Two copper charging strips sit on the tail of an indoor robot, on an 8 mm plastic insulator outside a 3 mm plastic skin, and two M4 screws with nuts inside hold each strip. The part surrounds one such screw in 8.5 mm holes through insulator and skin; at one screw of each strip it also leads up to 20 A from the back of the strip to a cable lug with a 4.3 mm hole and 9.5 mm outside diameter, which lies under the nut. The joint must stay tight for years although plastics creep, and 800 parts are needed a year.

If the screw squeezed the plastics, they would creep, the contact would loosen and 20 A would heat it. The clamping path therefore has to be metal all the way: strip, sleeve, lug, nut.

Brass C360 conducts well enough and turns easily. The shank is 8 mm thick and 11.5 ± 0.1 mm long, 0.5 mm more than the insulator's 8 mm and the skin's 3 mm. A shank of just 11 mm would be too short: with a skin 0.2 mm and an insulator 0.1 mm over size, and 0.06 mm of paint, the plastics measure 11.36 mm, the shank's end would stop 0.36 mm short of the strip, and the screw would squeeze the plastics. Even the shortest shank, 11.4 mm, meets the strip with 0.04 mm to spare. A bead of elastic sealant between flange and skin takes up the play, which reaches 0.84 mm with the longest shank and plastics as much under size. A 4.5 mm bore clears the screw. The section left is 34 mm², so 20 A makes 0.6 A/mm².

Inside the skin, a flange of 12 x 2 mm covers the hole's edge by 1.75 mm all round and gives the lug a full seat. Nickel plating keeps the contact faces from tarnishing.

The part in CadQuery (millimetres):

```python
"""Contact sleeve. The screw clamps electrode, sleeve and lug, metal on metal; skirt and insulator are only held between them."""

import cadquery as cq

CLEAR = {3: 3.4, 4: 4.5, 5: 5.5, 6: 6.6, 8: 9}  # ISO 273 clearance holes
SKIRT_T = 3
INSULATOR = (130, 64, 8)
CONTACT_D = 8
CONTACT_FLANGE = (12, 2)
CONTACT_PLAY = 0.5  # the shank, 11.5 ± 0.1 long, is longer than the plastics by this; sealant fills it between flange and skirt


def turned(*profile):
    """Revolves a profile of (radius, z) about z."""
    return cq.Workplane("XZ").polyline(profile).close().revolve(360, (0, 0), (0, 1))


def contact_profile():
    (flange, t), seat = CONTACT_FLANGE, -SKIRT_T - CONTACT_PLAY
    return [(CONTACT_D / 2 - 0.3, INSULATOR[2]), (CONTACT_D / 2, INSULATOR[2] - 0.3), (CONTACT_D / 2, seat), (flange / 2, seat), (flange / 2, seat - t)]


sleeve = turned((CLEAR[4] / 2, INSULATOR[2]), *contact_profile(), (CLEAR[4] / 2, -SKIRT_T - CONTACT_PLAY - CONTACT_FLANGE[1]))

result = sleeve
```
